Four of these uprights, 40,000 a year, surround a stack of ten lidded Petri dishes, 16 mm each, in a cheap lab rack used at 4 to 60 °C and wiped with ethanol or bleach. Heights count from the base's deck: the dish side lies at 47.75 mm radius about the stack's axis, the deck ends at 58.9 mm, fingers need the part no wider than 22 mm, and a marker tag needs a hold outside the stack at each dish's top. The base's socket copies this part's section, 7 mm deep with 1° taper, and its dish-side wall has a sprung bead, 4 mm wide and 0.4 mm high, 4.2 to 6.2 mm down with its crest at 5.5 to 5.7 mm; the part must bear a 20 N pull and a 5 N knock at 160 mm, and give at most 5 mm there under 2 N.

Stiffness comes first, since this is a 160 mm cantilever. A curved flange of 17 x 3 mm guides the lids, and a spine behind it makes the section 10 mm deep. In plain polypropylene, taken at 1,200 MPa, 2 N would give 2 x 160³ / (3 x 1,200 x 420) = 5.4 mm, 0.4 mm over the limit, and about twice that at 60 °C, where the plastic is half as stiff. So the part is of polypropylene with 20% glass fibre, which costs little more and stands the cleaning liquids too. Taken at 2,000 MPa, which is low for it even at 60 °C, 2 N gives 2 x 160³ / (3 x 2,000 x 420) = 3.3 mm.

The part is injection moulded lying flat and pulled along the spine, which thins from 2.8 to 2.4 mm for draft. Ten round notches, 1.5 mm deep at 16 mm pitch, are for the tag and open along the same pull. The lowest is weakest: 16 MPa under the knock, too much for a plain polypropylene at 60 °C, where a soft one yields at about 15 MPa. The glass-filled one bears about 35 MPa at that heat, over twice what the knock gives. It also shrinks less, and the mould is cut for that; the model below has the part's finished sizes.

An arched, rounded top, 6 mm above the stack, leads lids in. The foot tapers 1°, with a 0.3 mm lead-in, and its 5 mm wide groove leaves the bead 0.2 mm of room above and below.

The model, in build123d:

```python
"""Post, of polypropylene with 20% glass fibre, in its finished sizes: the mould adds the shrinkage.

Z = 0 is the deck; X = 0 is the dish side, 47.75 mm from the stack's axis, and X points outward.
"""

import math
from build123d import *

DISHES = 10
DISH_H = 15
DISH_WALL = 1
LID_D = 92.5
LID_PLAY = 1.5  # all round, for wider lids and a bowed post
BASE_H = 8
DRAFT = 1
POST_H = 166
POST_DEPTH = 10
FLANGE_W = 17
FLANGE_T = 3
SPINE_T = 2.8
SPINE_TIP_T = 2.4
ROOT_R = 1.2
ARCH_R = 17
TOP_R = 1
TOP_DRAFT = 2  # the spine's top falls outward
NOTCH_R = 1.8
NOTCH_DEPTH = 1.5
LINES_AT = (-6, -4, 4, 6)
LINE_R = 1.2
LINE_DEPTH = 0.1
FOOT_L = 7
LEAD_IN = 0.3
WINDOW_H = 1.8
BEAD = 0.4
BEAD_HOLD = 0.5  # height of the holding ramp
BEAD_LAND = 0.2
BEAD_H = 2
BEAD_ROOM = 0.2  # in the groove, above and below the bead of a seated foot
GROOVE_W = 5
DISH_PITCH = DISH_H + DISH_WALL
CLEAR_R = LID_D / 2 + LID_PLAY
FLANGE_R = CLEAR_R + FLANGE_T / 2
BEAD_X = (BASE_H - WINDOW_H) * math.tan(math.radians(DRAFT))


def curved_slot(radius, width, thickness):
    """A slot that follows the lids, seen from a post's place."""
    half = math.degrees(math.asin((width - thickness) / 2 / radius))
    with BuildSketch() as slot:
        with BuildLine(mode=Mode.PRIVATE):
            middle = CenterArc((-CLEAR_R, 0), radius, -half, 2 * half)
        SlotArc(middle, thickness)
    return slot.sketch


def post_section():
    """A curved flange with the spine behind it."""
    flange = curved_slot(FLANGE_R, FLANGE_W, FLANGE_T)
    root, tip = SPINE_T / 2, SPINE_TIP_T / 2
    with BuildSketch() as section:
        add(flange)
        with BuildLine():
            flanks = Polyline((POST_DEPTH - tip, tip), (FLANGE_T / 2, root),
                              (FLANGE_T / 2, -root), (POST_DEPTH - tip, -tip))
            TangentArc(flanks @ 1, flanks @ 0, tangent=flanks % 1)
        make_face()
        fillet(section.vertices().sort_by_distance((FLANGE_T, 0, 0))[:2], ROOT_R)
    return section.sketch


def groove_section():
    """The bead's two ramps, each set back by its room and run out through the foot's face."""
    crest = BEAD_HOLD + BEAD_LAND
    with BuildSketch() as section:
        Polygon((-BEAD, -BEAD_HOLD - BEAD_ROOM), (BEAD, BEAD_HOLD - BEAD_ROOM),
                (BEAD, crest + BEAD_ROOM), (-BEAD, 2 * BEAD_H - crest + BEAD_ROOM), align=None)
    return section.sketch


section, groove = post_section(), groove_section()
with BuildPart() as post:
    extrude(section, amount=POST_H)

    # Arched top with soft edges
    with BuildSketch(Plane.YZ.offset(-FLANGE_T)):
        with Locations((0, POST_H - ARCH_R)):
            Rectangle(2 * FLANGE_W, 2 * ARCH_R, align=(Align.CENTER, Align.MIN))
            Circle(ARCH_R, mode=Mode.SUBTRACT)
    extrude(amount=2 * POST_DEPTH, dir=Vector(1, 0, 0).rotate(Axis.Y, TOP_DRAFT), mode=Mode.SUBTRACT)
    fillet(post.faces().sort_by(Axis.Z)[-1].edges(), TOP_R)

    # A notch for each dish
    with BuildSketch(Plane.XZ):
        with Locations([(POST_DEPTH + NOTCH_R - NOTCH_DEPTH, DISH_PITCH * (i + 1)) for i in range(DISHES)]):
            Circle(NOTCH_R)
    extrude(amount=SPINE_T, both=True, mode=Mode.SUBTRACT)

    # Fine lengthwise lines on both faces of the flange
    with BuildSketch():
        for r in (CLEAR_R + LINE_DEPTH - LINE_R, CLEAR_R + FLANGE_T - LINE_DEPTH + LINE_R):
            with Locations([(math.sqrt(r**2 - y**2) - CLEAR_R, y) for y in LINES_AT]):
                Circle(LINE_R)
    extrude(amount=POST_H, mode=Mode.SUBTRACT)

    # Tapered foot with a lead-in
    extrude(section, amount=-FOOT_L, taper=DRAFT)
    chamfer(post.edges().group_by(Axis.Z)[0], LEAD_IN)

    # Groove that takes the whole bead before the foot lands
    with BuildSketch(Plane.XZ):
        with Locations((BEAD_X, WINDOW_H - BASE_H)):
            add(groove)
    extrude(amount=GROOVE_W / 2, both=True, mode=Mode.SUBTRACT)

result = post.part
```
